This is the floor of a 330 g toy quadcopter, whose rotors each lift 1.35 N, 165 mm from the centre on arms at 45 degrees to the nose. Heights count from its rim: it takes a 61 x 34 x 17.6 mm pack from below, behind a door at -19 mm; leg tenons 12 x 6.2 mm at (7.1, ±25.7) and (-7.5, ±25.6), turned 12.4 and 156.5 degrees; a board on dampers at 44 x 32 mm pitch, seated at 5.8 mm; and chin screws at (28, ±6.5). Each arm has upper-shell screws at 48, 86 and 114 mm, rib screws at 101 and 143.4, a lamp at 125 and a hood screw at 139.2; round the rotor's axis, a carrier sits at -1 mm on screws at (17.5, 0) and (-15, ±11), above an exposed 28.6 mm gear, and is centred by pegs at (-19.5, ±8). The legs' screws are at (4.8, ±25.2) and (-5.3, ±24.6). The door hooks in front by two 6 mm tabs at ±10 mm to the sides and closes with an M2 screw at (-43.6, 0). The battery's lead passes the box's roof at (-36.1, 5.8) with its 10.2 x 5.2 mm connector. A slide switch, 8.6 x 3.7 x 3.6 mm, sits at 58 mm in the rear left arm. The camera's lead leaves the front right arm 56 mm along and 2.4 mm aside, and its 6.8 x 3.2 mm plug parks under the floor at (24, -21.2). Make 100,000 a year, for 5 to 35 °C.

Nearly everything hangs on this piece, so I mould it with its bosses, posts and sockets in one shot of ABS. The arms' skin is 1 mm. The battery box has thicker walls, 1.1 to 1.3 mm, because it carries the pack and the door.

Short ribs centre the pack between the walls, and stops stand behind it. Each leg socket is 12.2 mm long, with 1.4 mm walls to take the leg's bending. Cut off at the hull's slope, the outer wall would thin in its lower half and be open over the lowest 1 to 2 mm, so it stands out of the hull and runs down to -7.5 mm at its full 1.4 mm. The front sockets' walls come within 0.07 to 0.26 mm of the battery box, a slit too thin for the mould's steel, so I fill it up to where it is 1 mm wide.

The gear's opening is 30.5 mm, which leaves about 1 mm all round. A full circle would cut into the tower of the screw at (17.5, 0) and leave only 0.4 mm beside the head's recess, so the tower stands whole in the opening, with its 0.95 mm wall; the gear clears it by 0.45 mm. On the outside, the hull's slope would open the head recesses of all three screws round the rotor's axis, over their lowest 0.4 to 0.6 mm; there too the towers run down to -7.5 mm at their full wall.

Spigots on the board's posts stop its screws, so the dampers are squeezed by 0.4 mm however hard the screws are driven. Two notched ribs in each arm hold the wires, and ears on them centre the upper shell.

The screw recesses and sockets draw straight down. Only the slots for the door's tabs need a slide. The box narrows downward from -7 mm, which above the door screw's boss would lean its rear wall the wrong way for the upper half of the mould, by 0.06 mm; there the wall is 0.15 mm thicker at the boss's top, tapering to nothing near -7 mm, so that it draws.

One gate is on the battery box's roof, inside. That one gate is not enough: from it the plastic would run nearly 200 mm to an arm's end, 200 times the 1 mm skin, where ABS commonly fills about 150. Each arm has a gate of its own as well, inside on its middle line at 76 mm, which cuts the run to about 120 mm. All five sprues are drilled away. The streams meet near the arms' roots, where a rotor's lift bends the shell by 1.35 N x 130 mm = 0.18 N m; that is about 5 MPa even without the upper shell's help, against some 40 MPa for ABS.

CAD program (build123d, mm):

```python
"""Lower shell."""

import math
from collections import namedtuple
from functools import cache
from build123d import *

ARM = 165  # centre to each rotor
ARM_ANGLES = (45, 135, 225, 315)  # front left, rear left, rear right, front right
WALL = 1
DRAFT = 1
CORE_DRAFT = 0.6
PLAY = 0.1
LEAD_IN = 0.3
GRIP = 0.06  # by which a pocket is tight on what is pressed into it
PILOT_D = 1.35
CLEAR_D = 1.9
RECESS_D = 3.6
BOSS_D = 3.8
TOWER_D = 5.4
BOSS_SPLIT = -1  # where the bosses of the two shells meet
HEAD_SEAT = -2.2
FLOOR, BILGE, CREASE, DECK = -7.5, -4.6, 8, 12
LEVELS = (FLOOR, BILGE, 0, CREASE, DECK)
WAIST = (18.4, 21, 22, 19.4, 13)
ARM_ROWS = {
    34: (9.6, 13, 14.4, 12, 3.4),
    48: (7.2, 10.7, 12.1, 10, 2.3),
    66: (6, 9.6, 10.9, 8.9, 2.2),
    95: (5.2, 8.7, 10, 8.1, 2.2),
    114: (5.4, 8.8, 10.1, 8.2, 2.6),
    130: (6.8, 10, 11.3, 9.2, 5.6),
    144: (10.8, 13.4, 14.6, 11.9, 9.4),
}
POD_CENTRE = 167
POD_RADII = (16.9, 18.7, 19.5, 16.2, 12.7)
POD_BLEND = 20  # degrees past the pod's widest point
GEAR_WINDOW_D = 30.5
POD_SCREWS = ((17.5, 0), (-15, 11), (-15, -11))  # from the rotor's axis
CARRIER_PEGS = ((-19.5, 8), (-19.5, -8))
PEG_D = 1.8
ARM_SCREWS, HOOD_SCREW, RIB_SCREWS = (48, 86, 114), 139.2, (101, 143.4)
LAMP_AT, LAMP_HOLE_D = 125, 5
WIRE_RIBS = (66, 95)
WIRE_Y, WIRE_NOTCH, NOTCH_FLOOR = 4.5, 3.2, -2.5
MOTOR_PLUG_AT, LEDGES, LEDGE_TOP = (123.2, 6.3), (118.6, 125.4), -2.5  # the motor's plug lies on two ledges beside the lamp board
RIB_T, EAR_W, EAR_INSET, EAR_TOP = 1, 2.2, 2.7, 1.6
STUB_FOOT = 2
DRILL_POINT = 118
ARM_GATE = 76  # along each arm; from the roof's gate alone the plastic would run nearly 200 mm
CHIN_SCREWS = ((28, 6.5), (28, -6.5))
TONGUE_Z = 4.4
BAY_FRONT, BAY_REAR, BAY_W = 32, -39.5, 36
BELLY = -19
BAY_WALL, SPRUE_D = 1.4, 3
ROOF_VENTS, ROOF_VENT = (-20, 16), (18, 20)  # over the pack
BATTERY = (61, 34, 17.6)  # largest sizes of a 2S 1200 mAh pack
BATTERY_X, PACK_RIBS, PACK_STOP = -2.2, (-20, 18), 11
FEED_AT = (-36.1, 5.8)
FEED_HOLE = (5.6, 10.8)
DOOR_SCREW = -43.6
INSERT, INSERT_BOSS_D, INSERT_BOSS_TOP = (3, 4), 6, -12.6  # heat-set insert M2x4
DOOR_TABS, TAB_W, TAB_Z = (10, -10), 6, -17.8
HOLSTER_AT, CAMERA_PLUG, CAMERA_PLUG_Z = (24, -21.2), (6.8, 3.2, 7), -9  # JST 1.25 four-pin plug
HOLSTER_Z, HOLSTER_TAPER = -13.5, 2  # the plug wedges in it
LEAD_HOLE_AT = (56, 2.4)
LEAD_HOLE = (7.2, 3.6)
SWITCH_AT = 58
SWITCH = (8.6, 3.7, 3.6)
SWITCH_TRAVEL = 2
KNOB = 1.5
SWITCH_Z = FLOOR + WALL
Connector = namedtuple("Connector", "width height pitch socket plug nose shroud sleeve_d sleeve_l")
BT20 = Connector(6.2, 3.2, 3, 6.2, 4, 3.6, 0.5, 2.2, 2.5)
BOARD = (53, 41, 1.2)
BOARD_HOLES = (44, 32)
DAMPER_BORE = 3.4
DAMPER_FLANGE = 1.5
DAMPER_SQUEEZE = 0.4
POST_TOP = 5.8
BOARD_Z = POST_TOP + DAMPER_FLANGE
PAD_Z = BOARD_Z + BOARD[2]
SPIGOT_TOP = PAD_Z + DAMPER_FLANGE - DAMPER_SQUEEZE
LAMP_BOARD_Z = -1.6
LAMP_SCREW, LAMP_PEG = 7.6, -5
PLATE_T = 1.5
MOTOR_Z = BOSS_SPLIT + PLATE_T
FRONT_LEG_AT, REAR_LEG_AT = (4.8, 25.2, 12.4), (-5.3, 24.6, 156.5)
TENON_X = 2.4
TENON_L = 12
TENON_TOP = -1.5
TENON_WALL = 1.4
LEG_PILOT = 4.5
LEG_HALF = 3.12
SLIT_FILL_AT, SLIT_FILL = (2.5, 19.85), (4.4, 1.7)  # between a front leg's socket and the battery box


def slope(degrees):
    return math.tan(math.radians(degrees))


def polar(radius, degrees):
    return Vector(radius * math.cos(math.radians(degrees)), radius * math.sin(math.radians(degrees)))


def level(z):
    return Plane.XY.offset(z)


def Round(d, tip, root, draft=0, mode=Mode.ADD):
    """A boss or core pin along Z: d across at tip, and wider toward root by its draft."""
    base = Plane((0, 0, tip), x_dir=(1, 0, 0), z_dir=(0, 0, root - tip))
    length = abs(root - tip)
    solid = Solid.make_cone(d / 2, d / 2 + length * slope(draft), length, base) if draft else Solid.make_cylinder(d / 2, length, base)
    return BasePartObject(Part([solid]), mode=mode)


def Block(length, width, tip, root, draft=0, mode=Mode.ADD):
    """A rib or pocket along Z: length by width at tip, and larger toward root by its draft."""
    grown = 2 * abs(root - tip) * slope(draft)
    ends = [Wire.make_rect(length, width, level(tip)), Wire.make_rect(length + grown, width + grown, level(root))]
    return BasePartObject(Part([Solid.make_loft(ends, ruled=True)]), mode=mode)


def Pilot(floor, mouth):
    """The cored hole in which a screw cuts its thread, from its floor to its mouth."""
    return Round(PILOT_D - abs(mouth - floor) * slope(CORE_DRAFT), floor, mouth, CORE_DRAFT)


ARMS = [Rot(0, 0, angle) for angle in ARM_ANGLES]
PODS = [arm * Pos(ARM, 0, 0) for arm in ARMS]
LEG_PLACES = [Pos(x, side * y, 0) * Rot(0, 0, side * angle) for x, y, angle in (FRONT_LEG_AT, REAR_LEG_AT) for side in (1, -1)]
SWITCH_PLACE = ARMS[1] * Pos(SWITCH_AT, 0, 0)
CORNERS = ((1, 1), (-1, 1), (-1, -1), (1, -1))  # in the order of the arms
SIDES = [x * y for x, y in CORNERS]  # of each arm, along which its motor's leads run
BOARD_SCREWS = [(x * BOARD_HOLES[0] / 2, y * BOARD_HOLES[1] / 2) for x, y in CORNERS]


def on_arms(*stations):
    return [arm * Pos(x, 0, 0) for arm in ARMS for x in stations]


def on_pods(spots):
    return [pod * Pos(x, y, 0) for pod in PODS for x, y in spots]


SHELL_SCREWS = on_arms(*ARM_SCREWS) + on_pods(POD_SCREWS)


def arm_side(k, inset):
    """Points along one side of an arm on outline k, from the waist to the pod."""
    points = [Vector(WAIST[k], WAIST[k]), *(Vector(x, row[k]) for x, row in ARM_ROWS.items()), Vector(POD_CENTRE, 0) + polar(POD_RADII[k], 90 + POD_BLEND)]
    normals = [polar(1, 45), *(Vector(a.Y - b.Y, b.X - a.X).normalized() for a, b in zip(points, points[2:])), polar(1, 90 + POD_BLEND)]
    return [point - normal * inset for point, normal in zip(points, normals)]


def cross_outline(k, inset=0, lift=0):
    side, seam = arm_side(k, inset), arm_side(2, 0)
    run = [0]
    for a, b in zip(seam, seam[1:]):
        run.append(run[-1] + (b - a).length)
    flank = Edge.make_spline(
        [*reversed(side), *(Vector(p.Y, p.X) for p in side[1:])],
        tangents=[-polar(1, POD_BLEND), polar(1, 90 - POD_BLEND)],
        parameters=[run[-1] - s for s in reversed(run)] + [run[-1] + s for s in run[1:]],
        scale=False,
    )
    pod = Edge.make_three_point_arc((side[-1].X, -side[-1].Y), (POD_CENTRE + POD_RADII[k] - inset, 0), side[-1])
    return Wire([edge.rotate(Axis.Z, angle).translate((0, 0, LEVELS[k] + lift)) for angle in ARM_ANGLES for edge in (pod, flank)])


@cache
def lower_cross(inset=0):
    return Solid.make_loft([cross_outline(0, 0.35 * inset, inset), cross_outline(1, 0.85 * inset, 0.55 * inset), cross_outline(2, inset)])


def sprue_stub(point, root):
    """The foot of a sprue that is drilled away down to point."""
    out = math.copysign(1, point - root)
    rim = point + out * SPRUE_D / 2 / slope(DRILL_POINT / 2)
    with BuildPart() as stub:
        Round(SPRUE_D, rim, root, DRAFT)
        Round(0.1, point + out * 0.03, rim + out * PLAY, DRILL_POINT / 2, Mode.SUBTRACT)
    return stub.part


def bay(inset=0):
    """The battery box: widest at the arms' floor, from where it tapers both ways."""
    with BuildPart() as box:
        with BuildSketch(level(FLOOR + WALL / 2)) as plan:
            with Locations(((BAY_FRONT + BAY_REAR) / 2, 0)):
                RectangleRounded(BAY_FRONT - BAY_REAR + 2 * (BAY_WALL - inset), BAY_W + 2 * (BAY_WALL - inset), 2.4 - inset)
        extrude(plan.sketch, amount=-(FLOOR + WALL / 2) - inset, taper=CORE_DRAFT)
        extrude(plan.sketch, amount=BELLY - FLOOR - WALL / 2, taper=CORE_DRAFT)
    return box.part


def lower_recesses(grow=0):
    """All that is cored into the lower shell from underneath; grown, it reaches into the walls round it."""
    with BuildPart() as cores:
        with Locations(*SHELL_SCREWS, *on_arms(HOOD_SCREW)):
            Round(RECESS_D + 2 * grow, HEAD_SEAT + grow, FLOOR - 1, CORE_DRAFT)
        with Locations(*on_arms(*RIB_SCREWS)):
            Round(PILOT_D - 0.05 + 2 * grow, HEAD_SEAT + grow, FLOOR - 1, CORE_DRAFT)
        with Locations(*LEG_PLACES):
            with Locations((TENON_X, 0)):
                Block(TENON_L + 2 * (PLAY + grow), 2 * (LEG_HALF + PLAY + grow), TENON_TOP + grow, FLOOR - 1, DRAFT)
            Round(PILOT_D - 0.05 + 2 * grow, LEG_PILOT + grow, TENON_TOP, CORE_DRAFT)
        with Locations((DOOR_SCREW, 0)):
            Round(INSERT[0] + 2 * grow, INSERT_BOSS_TOP - 1.2 + grow, BELLY - 1)
        with Locations(HOLSTER_AT):
            tight = GRIP + 2 * (FLOOR - CAMERA_PLUG_Z + LEAD_IN) * slope(HOLSTER_TAPER) - 2 * grow
            Block(CAMERA_PLUG[0] - tight, CAMERA_PLUG[1] - tight, FLOOR + grow, HOLSTER_Z - 1, HOLSTER_TAPER)
    return cores.part


@cache
def make_lower_shell():
    with BuildPart() as fittings:
        with Locations(*SHELL_SCREWS, *on_arms(HOOD_SCREW)):
            Round(TOWER_D, BOSS_SPLIT, FLOOR, DRAFT)
        with Locations(*on_arms(*RIB_SCREWS)):
            Round(BOSS_D - 0.2, BOSS_SPLIT - PLAY, FLOOR, DRAFT)
        with Locations(*on_pods(CARRIER_PEGS)):
            Round(BOSS_D - 0.4, BOSS_SPLIT, FLOOR, DRAFT)
        with Locations(*on_arms(LAMP_AT + LAMP_SCREW, LAMP_AT + LAMP_PEG)):
            Round(BOSS_D - 0.2, LAMP_BOARD_Z, FLOOR, DRAFT)
        with Locations(*on_arms(*WIRE_RIBS)):
            Block(RIB_T, POD_RADII[2] * 2, -0.3, FLOOR, CORE_DRAFT)
        with Locations(*(arm * Pos(x, side * (MOTOR_PLUG_AT[1] + WALL), 0) for arm, side in zip(ARMS, SIDES) for x in LEDGES)):
            Block(RIB_T, BT20.width, LEDGE_TOP, FLOOR, CORE_DRAFT)
        with Locations(*LEG_PLACES), Locations((TENON_X, 0)):
            Block(TENON_L + 2 * (PLAY + TENON_WALL), 2 * (LEG_HALF + PLAY + TENON_WALL), TENON_TOP + TENON_WALL - PLAY, FLOOR, DRAFT)
        with Locations(*((SLIT_FILL_AT[0], side * SLIT_FILL_AT[1]) for side in (1, -1))):
            Block(*SLIT_FILL, TENON_TOP + TENON_WALL - PLAY, FLOOR, DRAFT)
        with Locations(SWITCH_PLACE):
            Block(SWITCH[0] + 2.3, SWITCH[1] + 2.3, SWITCH_Z + SWITCH[2] - WALL, FLOOR, DRAFT)
        arm_stub = sprue_stub(FLOOR + WALL + STUB_FOOT, FLOOR + WALL / 2)
        with Locations(*on_arms(ARM_GATE)):
            add(arm_stub)
    with BuildPart() as cavity:  # the room inside the skin, less the fittings, which so end at the skin
        add(lower_cross(WALL))
        add(fittings.part, mode=Mode.SUBTRACT)
    with BuildPart() as box:  # the battery box, and all that stands up from it and from the fittings
        add(bay())
        with Locations(*on_pods(CARRIER_PEGS)):
            Round(PEG_D - 0.2, MOTOR_Z + 0.6, BOSS_SPLIT, 2)
        with Locations(*on_arms(LAMP_AT + LAMP_PEG)):
            Round(PEG_D - 0.1, LAMP_BOARD_Z + 1.4, LAMP_BOARD_Z, 2)
        with Locations(*(arm * Pos(x, side * (ARM_ROWS[x][2] - EAR_INSET), 0) for arm in ARMS for x in WIRE_RIBS for side in (1, -1))):
            Block(RIB_T - 0.1, EAR_W, EAR_TOP, -0.5, DRAFT)  # ears that centre the upper shell
        with Locations(*LEG_PLACES):
            Round(BOSS_D, LEG_PILOT + WALL, TENON_TOP, DRAFT)
        with Locations(*BOARD_SCREWS):
            Round(TOWER_D, POST_TOP, -0.5, DRAFT)
            Round(DAMPER_BORE - PLAY, SPIGOT_TOP, POST_TOP, CORE_DRAFT)  # the screw seats on it, and so sets the damper's squeeze
        with Locations(*CHIN_SCREWS):
            Round(BOSS_D + 0.2, TONGUE_Z, -0.5, DRAFT)
        add(sprue_stub(STUB_FOOT, -0.5))
    with BuildPart() as outworks:  # what stands out of the hull and the battery box
        with Locations(*on_pods(POD_SCREWS)):  # towers and leg sockets keep their walls where the hull slopes away
            Round(TOWER_D + 0.3, FLOOR, BILGE, DRAFT)
        with Locations(*LEG_PLACES), Locations((TENON_X, 0)):
            Block(TENON_L + 2 * (PLAY + TENON_WALL) + 0.3, 2 * (LEG_HALF + PLAY + TENON_WALL) + 0.3, FLOOR, TENON_TOP, DRAFT)
        with Locations(HOLSTER_AT):
            Block(CAMERA_PLUG[0] + 2.2, CAMERA_PLUG[1] + 2.2, HOLSTER_Z, FLOOR + 0.5, DRAFT)
        with Locations((DOOR_SCREW, 0)):
            Round(INSERT_BOSS_D, BELLY, INSERT_BOSS_TOP, DRAFT)
            with Locations((INSERT_BOSS_D / 2 - 0.5, 0)):
                Block(2 * WALL, INSERT_BOSS_D - 2, BELLY, INSERT_BOSS_TOP, DRAFT)
        with Locations((BAY_REAR - BAY_WALL + WALL / 2 + 0.01, 0)):  # thickens the wall above the boss, so that it draws upward
            Block(WALL, INSERT_BOSS_D - 2, FLOOR + WALL / 2, INSERT_BOSS_TOP, DRAFT)
    with BuildPart() as openings:  # gathered here, so that the shell is cut only once for them all
        add(lower_recesses())
        with Locations(*((x, 0) for x in ROOF_VENTS)):
            Block(*ROOF_VENT, 0, -WALL)
        with Locations(*SHELL_SCREWS, *on_arms(HOOD_SCREW)):
            Round(CLEAR_D, 0, FLOOR)
        with Locations(*on_arms(LAMP_AT)):
            Round(LAMP_HOLE_D, FLOOR + 2, FLOOR - 1)
        with Locations(*on_arms(LAMP_AT + LAMP_SCREW)):
            Pilot(FLOOR + WALL, LAMP_BOARD_Z)
        with Locations(*(place * Pos(0, side * WIRE_Y, 0) for place in on_arms(*WIRE_RIBS) for side in (1, -1))):
            Block(3, WIRE_NOTCH, NOTCH_FLOOR, EAR_TOP, DRAFT)
        with Locations(*BOARD_SCREWS):
            Pilot(WALL, SPIGOT_TOP)
        with Locations(*CHIN_SCREWS):
            Pilot(-0.1, TONGUE_Z)
        with Locations(FEED_AT):
            Block(*FEED_HOLE, 0, -WALL)
        with Locations(SWITCH_PLACE):
            Block(SWITCH[0] + 2 * PLAY, SWITCH[1] + 2 * PLAY, SWITCH_Z, 0, DRAFT)
            Block(KNOB + SWITCH_TRAVEL + 0.6, KNOB + 0.5, FLOOR + 2, FLOOR - 1)
        with Locations(ARMS[3] * Pos(*LEAD_HOLE_AT, 0)):
            Block(*LEAD_HOLE, FLOOR + 2, FLOOR - 1)
        with Locations(*((BAY_FRONT + 1, y) for y in DOOR_TABS)):
            Block(3, TAB_W + 2 * PLAY, TAB_Z, TAB_Z + WALL + 0.2)
    with BuildPart() as shell:
        add(lower_cross())
        with Locations(*PODS):  # cut first, so that the outer screw's tower stands whole in it
            Round(GEAR_WINDOW_D, FLOOR + 2, FLOOR - 1, mode=Mode.SUBTRACT)
        add(outworks.part)
        add(cavity.part, mode=Mode.SUBTRACT)
        add(box.part)
        with BuildSketch(level(BELLY)):
            with Locations(((BAY_FRONT + BAY_REAR) / 2, 0)):
                RectangleRounded(BAY_FRONT - BAY_REAR + 0.4, BAY_W + 0.4, 1.2)
            with Locations(*((x, side * BAY_W / 2) for x in PACK_RIBS for side in (1, -1))):  # ribs that centre the pack
                Rectangle(1.4, BAY_W - BATTERY[1] - 0.7, mode=Mode.SUBTRACT)
            with Locations(*((BATTERY_X - BATTERY[0] / 2 - 0.7, side * BAY_W / 2) for side in (1, -1))):  # stops behind it
                Rectangle(RIB_T, PACK_STOP, mode=Mode.SUBTRACT)
        extrude(amount=-BELLY - WALL, taper=CORE_DRAFT, mode=Mode.SUBTRACT)
        add(openings.part, mode=Mode.SUBTRACT)
    return shell.part


result = make_lower_shell()
```
